A welding robot's forearm has an open motor room on one side, and wires leave it in a shallow open channel toward the wrist. One removable cover has to close both and shield the wires' round housing at the wrist axis, which is 63 mm across. From that axis, the room's flat rim runs from 292 to 89 mm back and is 88 mm high; the channel's edges lie 0.1 mm below the rim's plane, all the way to the axis. M4 threads are ready 284 mm back at ±35 mm and 145 mm back at ±37 mm. People will grab the free end, so it should stand a 100 N pull outward there. Nothing may stand proud where the torch cable could catch. It sits at the end of the arm, so weight counts; 1,500 a year.

Rim and channel lie practically in one plane, so a flat plate closes both, with no bends or tooling. I cut it by laser from 6061-T6, which weighs a third of steel.

The plate runs 55 mm past the wrist axis. That is 23.5 mm more than the wires' housing, with rounded corners at the free end. It is 4 mm thick. A 100 N pull at the tip has a 200 mm lever to the front screws, where 88 − 2 × 9 = 70 mm of width remains: 20,000/(70 × 4²/6) = 107 MPa, under half the metal's yield.

The four M4 screws are countersunk, so no head can catch a cable. Their 9 mm cones are 2.25 mm deep and leave 1.75 mm below. The holes are drilled on the mill, and in the same run a double-angle cutter breaks the edges all round the plate, by 0.5 mm on both faces. Breaking the long edges alone would leave the free end's edges as the laser cuts them, sharp where people grab it. The plate is then powder coated.

The model, in OpenSCAD:

```openscad
// Side cover.
//
// x runs along the forearm toward the free end, and the wrist axis stands at x = 680, y = 0.
// The face at z = 0 lies on the room's rim; the countersinks open in the outer face.

$fn = 96;
eps = 0.01;

CLEARANCE = 4.5; // M4

// The points and their mirror images across the first axis, as one round.
function both_sides(points) = concat(
    [for (p = points) [p.x, -p.y, p.z]],
    [for (k = [len(points) - 1 : -1 : 0]) points[k]]
);

BOX_HALF = 44;
BOX_BACK = 388;
SIDE_COVER = both_sides([
    [BOX_BACK, BOX_HALF, 5], [682, BOX_HALF, 2], [685, 40, 2], [705, 40, 30], [735, 20, 30]
]);
SIDE_COVER_THICK = 4;
SIDE_SCREWS = [[396, 35], [535, 37]]; // on both sides of the x axis
COUNTERSINK = 9;
EDGE_BREAK = 0.5; // all round both faces, since people grab the free end

// The arc that rounds corner p between its neighbours a and b, moved inward by inset.
function corner(a, p, b, radius, inset) =
    let (
        u = (p - a) / norm(p - a),
        v = (b - p) / norm(b - p),
        turn = atan2(u.x * v.y - u.y * v.x, u * v),
        r = sign(turn) * radius, // negative in an inner corner
        centre = p + r * [-u.y - v.y, u.x + v.x] / (1 + u * v),
        start = atan2(u.y, u.x) - 90,
        steps = ceil($fn * abs(turn) / 360)
    )
    [for (i = [0 : steps])
        let (angle = start + turn * i / steps)
        centre + (r - inset) * [cos(angle), sin(angle)]];

// An anticlockwise outline; a point's third number rounds its corner.
function outline(points, inset = 0) =
    let (n = len(points), xy = [for (p = points) [p.x, p.y]])
    [for (k = [0 : n - 1])
        each corner(xy[(k + n - 1) % n], xy[k], xy[(k + 1) % n], points[k].z, inset)];

// A plate with the edges of both faces chamfered.
module slab(points, thick, chamfer) {
    levels = [[0, chamfer], [chamfer, 0], [thick - chamfer, 0], [thick, chamfer]]; // z, inset
    n = len(outline(points));
    last = len(levels) - 1;

    polyhedron(
        points = [for (level = levels, p = outline(points, level[1])) [p.x, p.y, level[0]]],
        faces = concat(
            [[for (k = [0 : n - 1]) k]],
            [for (i = [0 : last - 1], k = [0 : n - 1])
                let (a = i * n + k, b = i * n + (k + 1) % n)
                each [[a, a + n, b + n], [a, b + n, b]]],
            [[for (k = [n - 1 : -1 : 0]) last * n + k]]
        )
    );
}

module countersunk_hole(r, sink_r, thick) {
    rotate_extrude()
        polygon([
            [0, -eps],
            [r, -eps],
            [r, thick - (sink_r - r)],
            [sink_r + eps, thick + eps],
            [0, thick + eps]
        ]);
}

difference() {
    slab(SIDE_COVER, SIDE_COVER_THICK, EDGE_BREAK);
    for (p = SIDE_SCREWS, side = [-1, 1])
        translate([p.x, side * p.y, 0])
            countersunk_hole(CLEARANCE / 2, COUNTERSINK / 2, SIDE_COVER_THICK);
}
```
